On the thumb side of a prosthetic hand's wristband, this part holds a battery pack against the arm and ties the band to its strap; 300 are made a year. The pack is 27.2 by 15.1 mm with two bevelled edges toward the skin, slides 46.5 mm in from the hand's end, is pushed out again by finger and thumb, and has a latch nose 5.3 mm wide and 1.2 mm proud that catches on the skin side 43.9 mm from the pack's foot. Below that foot a contact block, 13 by 4 by 4 mm, has pins that stand 6 mm high at work; a rubber hinge strip, 3.5 mm thick with a 1.2 mm bead, joins the edge next to the band and lets the block's three leads through to it, 2.1 mm below the pack's foot, 20 by 1.5 mm webbing leaves the other edge at 50° toward the arm, a foam pad of 27 by 43.6 by 1.5 mm lies on the skin, and sweat runs in.

Pocket, hinge groove, strap bar and contact nest in one part, at 300 a year, point to sintered PA12.

The pocket is 27.6 by 15.5 mm, which gives the pack 0.2 mm each side, and its two 3 mm bevels accept the pack one way only. The outer and back walls are 1.4 mm thick. The edge toward the band is 4 mm, for it holds the rubber's beaded groove, open at the hand's end so that the strip slides in.

A 7.5 by 2.6 mm window catches the latch. In the back wall a 17 mm wide opening lets the thumb slide the pack out.

The contact block stands in a nest 2 mm high, 6 mm below the pack's foot. The floor beside it falls into a 3.2 mm drain, so that sweat doesn't stand at the contacts.

A wing 2.4 mm thick leaves the outer edge at 50° and has a slot 22 mm long for the webbing. On the skin side a recess with a raised lip takes the pad.

CAD program (FreeCAD, mm):

```python
"""Left holder, drawn as the right one and mirrored. x = 0 is the edge next to the band, -y faces the skin,
and z runs toward the hand: the pack's foot stands at z = 35.5, and the hand's end is at z = 82."""

import math
import FreeCAD as App
import Part
from FreeCAD import Vector

BOND = 0.05
SLIDE = 0.2
BAND_W = 31
BAND_WALL = 1.6
LINK_Z = (30.5, 78)
LINK_Y = (1.5, 4.4)
LINK_BEAD = 1.2
POD_AT, POD_TURN, POD_W, POD_Y, POD_Z, POD_CROWN = (19, 0.5), 14, 33, (-1, 18.4), (23, 82), 120
POCKET_X = (4, 31.6)
POCKET_Y = (1.5, 17)
POCKET_FLOOR = 29.5
PACK_Z = 35.5
PACK_KEY = 3
POD_MID = sum(POCKET_X) / 2
LATCH_SLOT = (7.5, 2.6)
LATCH_Z = 78.5
BARB = 1.2
BARB_W = 5.3
BARB_RAMP = 20
PAD_X = (2.2, 29.6)
PAD_Z = (30, 74)
DRAIN = (28.6, 26.3)
DRAIN_D = 3.2
LIP_X, LIP_W, LIP_H, PAD_CORNER = 22, 1.6, 2.2, 5  # the wing runs out in a lip round the pad's corner
WING_ROOT, WING_TURN, WING_L, WING_T, WING_TOP, WING_SLOT = (31.2, -0.4), 50, 13.5, 2.4, (75, 69), (6.5, 10)
CONTACT_BLOCK = (13, 4, 4)
STRAP_W = 20
STRAP_Z = 47
FLAT = App.Placement()
ACROSS = App.Placement(Vector(), App.Rotation(Vector(1, 0, 0), 90))  # x and z as drawn; its normal points to the palm
SIDE = App.Placement(Vector(), App.Rotation(Vector(1, 1, 1), 120))  # y and z as drawn; its normal is +x


def both(width, middle=0):
    return middle - width / 2, middle + width / 2


def grown(span, by):
    return span[0] - by, span[1] + by


def outline(corners):
    """A flat face through corners (u, v), or (u, v, radius) where one is rounded."""
    points = [Vector(c[0], c[1], 0) for c in corners]
    turns = []  # start, middle and end of each corner
    for i, corner in enumerate(corners):
        here = points[i]
        if len(corner) == 2:
            turns.append((here, None, here))
            continue
        radius = corner[2]
        back = (points[i - 1] - here).normalize()
        ahead = (points[(i + 1) % len(points)] - here).normalize()
        half = back.getAngle(ahead) / 2
        reach = radius / math.tan(half)
        middle = here + (back + ahead).normalize() * (radius / math.sin(half) - radius)
        turns.append((here + back * reach, middle, here + ahead * reach))
    edges = []
    for i, (start, middle, end) in enumerate(turns):
        edges.append(Part.LineSegment(turns[i - 1][2], start).toShape())
        if middle is not None:
            edges.append(Part.Arc(start, middle, end).toShape())
    return Part.Face(Part.Wire(edges))


def panel(u, v, radius=0):
    """A rectangle between two spans, with round corners."""
    return outline([(a, b, radius)[:3 if radius else 2] for a, b in ((u[0], v[0]), (u[1], v[0]), (u[1], v[1]), (u[0], v[1]))])


def prism(face, plane, span):
    """Extrudes a flat face on a plane, between two distances along the plane's normal."""
    solid = face.translated(Vector(0, 0, span[0])).extrude(Vector(0, 0, span[1] - span[0]))
    return solid.transformed(plane.toMatrix())


def slab(x, y, z):
    return Part.makeBox(x[1] - x[0], y[1] - y[0], z[1] - z[0], Vector(x[0], y[0], z[0]))


def rod(d, plane, at, span):
    """A round boss or hole, square to a plane."""
    return Part.makeCylinder(d / 2, span[1] - span[0], Vector(at[0], at[1], span[0])).transformed(plane.toMatrix())


POD = App.Placement(Vector(*POD_AT, 0), App.Rotation(Vector(0, 0, 1), -POD_TURN))  # the right pod in the band's frame
WING = App.Placement(Vector(*WING_ROOT, 0), App.Rotation(Vector(0, 0, 1), -WING_TURN))  # the wing in the pod's frame, x toward its tip


def link_section(wider=0):
    """The rubber hinge between housing and pod, with a bead at each end."""
    inner, (y0, y1) = BAND_W / 2 - BAND_WALL, LINK_Y
    pod = lambda x, y: tuple(POD.multVec(Vector(x, y, 0)))[:2]
    (low, high), (near, far) = grown((0.9, 4.4), wider), grown((1.2, 2.9), wider)
    return outline([(inner - 1.6, y0), (BAND_W / 2 + 0.5, y0), pod(-0.5, low), pod(far, low), pod(far, high + LINK_BEAD), pod(near, high + LINK_BEAD), pod(near, high),
                    pod(-0.5, high), (BAND_W / 2 + 0.5, y1), (inner, y1), (inner, y1 + LINK_BEAD), (inner - 1.6, y1 + LINK_BEAD)])


PACK_MID = sum(POCKET_Y) / 2


def pack_section():
    """The pocket. Its two bevels let the pack in one way round only."""
    (x0, x1), (y0, y1) = both(POCKET_X[1] - POCKET_X[0]), POCKET_Y
    key, corner = PACK_KEY, 1.7
    return outline([(x0, y0 + key), (x0 + key, y0), (x1 - key, y0), (x1, y0 + key), (x1, y1, corner), (x0, y1, corner)])


def barb():
    """The latch's catch and its ramp, in y and z."""
    front, catch = POCKET_Y[0] + SLIDE, LATCH_Z + LATCH_SLOT[1] / 2 - 2 * SLIDE
    return outline([(front, catch), (front - BARB, catch), (front - BARB, catch - 0.4), (front, catch - 0.4 - BARB / math.tan(math.radians(BARB_RAMP)))])


def wing_lip():
    (_, x), (_, z) = grown(PAD_X, LIP_W), grown(PAD_Z, LIP_W)
    lip = prism(outline([(LIP_X, POD_Y[0]), (x, POD_Y[0] - LIP_H), (POD_W, POD_Y[0] - LIP_H), (POD_W, 0), (LIP_X, 0)]), FLAT, (PAD_Z[0], z))
    return lip.common(prism(outline([(LIP_X, PAD_Z[1]), (PAD_X[1], PAD_Z[1] - PAD_CORNER), (x + 1, z - 3 * PAD_CORNER), (x + 1, z, PAD_CORNER + LIP_W), (LIP_X, z)]), ACROSS, both(10)))


def make_right_holder():
    floor_y = POCKET_Y[0], POCKET_Y[1] - 1.5
    holder = prism(outline([(0, POD_Y[0], 1), (POD_W, POD_Y[0], 1), (POD_W, POD_Y[1], 3), (0, POD_Y[1], 3)]), FLAT, (POD_Z[0], POD_Z[1] + 1))

    # the pod's front end is curved, and its corners are round
    depth = 40
    plan = prism(panel((0, POD_W), (POD_Z[0], POD_Z[1] + 1)), ACROSS, both(depth))
    plan = plan.common(rod(2 * POD_CROWN, ACROSS, (POD_MID, POD_Z[1] - POD_CROWN), both(depth)))
    plan = plan.makeFillet(2.5, [e for e in plan.Edges if abs(e.Length - depth) < 1e-6])
    holder = holder.common(plan).removeSplitter()
    holder = holder.common(prism(outline([(POD_Y[0], POD_Z[0], 1.5), (20, POD_Z[0]), (20, POD_Z[1]), (POD_Y[0], POD_Z[1], 1.8)]), SIDE, (0, POD_W))).removeSplitter()

    wing = WING * ACROSS
    holder = holder.fuse(prism(outline([(-1, POD_Z[0]), (WING_L, POD_Z[0], 3), (WING_L, WING_TOP[1], 3), (-1, WING_TOP[0])]), wing, both(WING_T))).removeSplitter()
    holder = holder.cut(prism(panel(WING_SLOT, both(STRAP_W + 2, STRAP_Z), 1), wing, both(WING_T)))
    holder = holder.fuse(wing_lip()).removeSplitter()
    holder = holder.cut(prism(outline([(PAD_X[0], PAD_Z[0], 1), (PAD_X[1], PAD_Z[0], 1), (PAD_X[1], PAD_Z[1], PAD_CORNER), (PAD_X[0], PAD_Z[1], 1)]), ACROSS, (0, LIP_H - POD_Y[0])))
    holder = holder.cut(prism(pack_section().translated(Vector(POD_MID, 0, 0)), FLAT, (PACK_Z, POD_Z[1] + 1)))
    holder = holder.cut(slab((POCKET_X[0] - 2, POCKET_X[1] - 2), floor_y, (POCKET_FLOOR, PACK_Z)))  # contacts and their leads

    # the contact block's nest
    nest, block = [slab(both(CONTACT_BLOCK[0] + 2 * gap, POD_MID), both(CONTACT_BLOCK[1] + 2 * gap, PACK_MID), (POCKET_FLOOR, POCKET_FLOOR + 2)) for gap in (1.4, SLIDE)]
    holder = holder.fuse(nest).removeSplitter().cut(block)

    holder = holder.cut(prism(panel(both(17, POD_MID), (58, 90), 6), ACROSS, (-20, -POCKET_Y[1] + 1)))  # the thumb slides the pack out here
    holder = holder.cut(prism(panel(both(LATCH_SLOT[0], POD_MID), both(LATCH_SLOT[1], LATCH_Z), 1), ACROSS, both(4)))
    holder = holder.cut(prism(barb().translated(Vector(-SLIDE, -SLIDE, 0)), SIDE, both(BARB_W + 4 * SLIDE, POD_MID)))  # room for the barb's ramp
    holder = holder.cut(rod(DRAIN_D, ACROSS, DRAIN, both(40)))
    gully = POD_MID + CONTACT_BLOCK[0] / 2 + 1.6, POCKET_X[1] - 2  # the pocket's floor falls into the drain, over its whole depth
    holder = holder.cut(prism(outline([(gully[0], POCKET_FLOOR), (gully[1] - 2, DRAIN[1]), (gully[1], DRAIN[1]), (gully[1], POCKET_FLOOR)]), ACROSS, (-floor_y[1], -floor_y[0])))
    holder = holder.cut(prism(panel((3, 12), both(1.2, 27.5), 0.5), ACROSS, (-0.5, 2)))
    holder = holder.cut(prism(link_section(BOND), FLAT, (LINK_Z[0], POD_Z[1])).transformed(POD.inverse().toMatrix()))
    return holder.removeSplitter()


result = make_right_holder().mirror(Vector(0, 0, 0), Vector(1, 0, 0))
Part.show(result)
```
